A magnetic angle sensor reads a stepper motor's position from behind, and I need the piece that carries its magnet on the motor's rear shaft. The shaft is 5 mm in diameter and stands 5 mm out of the motor's rear face. The magnet is a disc, 6 mm in diameter and 3 mm thick, magnetised across its diameter. It must run centred on the shaft within 0.05 mm, and nothing may disturb its field.

The sensor's board stands 11 mm from the motor's rear face; stay at least 2 mm clear of it. The shaft turns at up to 3,000 rpm, with no load but the magnet's own weight. We build two into each machine, so 400 a year.

Brass is non-magnetic and turns quickly, so this is a small lathe part, 8 mm in diameter and 7.8 mm long. The shaft's bore and the magnet's seat are cut in one chucking and share an axis. Each has 0.03 mm of play for glue, so at nominal sizes the magnet can sit at most 0.03 mm off centre if the cup stands square. Tilted as far as the play over 4 mm of shaft allows, the cup would carry the magnet's middle up to 0.047 mm off, which leaves next to nothing of the 0.05 mm for tolerances.

The bore runs right through at 5.03 mm. The seat is 6.03 mm wide and 3 mm deep, which leaves a 0.5 mm ledge for the magnet to rest on. With 4 mm of shaft inside, 0.8 mm stays free between the steel shaft and the magnet.

Set 1 mm off the motor's face, the cup ends 8.8 mm from it and 2.2 mm short of the board. Nothing in the bore stops the shaft, so that 1 mm has to be set with a gauge while the glue cures. Use a flat gauge, slotted to pass the shaft, and keep the cup pressed against it: that also holds the cup square.

The part in build123d (millimetres):

```python
"""Magnet cup. Centres the encoder magnet on the motor's rear shaft.

z runs from the cup's motor end, 1 mm off the motor's rear face, toward the sensor's board.
"""

from build123d import *

MOTOR_SHAFT = 5
CUP_D, CUP_SHAFT, CUP_WEB, CUP_PLAY, MAGNET_D, MAGNET_THICK = 8, 4, 0.8, 0.03, 6, 3
STANDING = (Align.CENTER, Align.CENTER, Align.MIN)

length = CUP_SHAFT + CUP_WEB + MAGNET_THICK
with BuildPart() as cup:
    Cylinder(CUP_D / 2, length, align=STANDING)
    with Locations((0, 0, length)):
        CounterBoreHole((MOTOR_SHAFT + CUP_PLAY) / 2, (MAGNET_D + CUP_PLAY) / 2, MAGNET_THICK)

result = cup.part
```
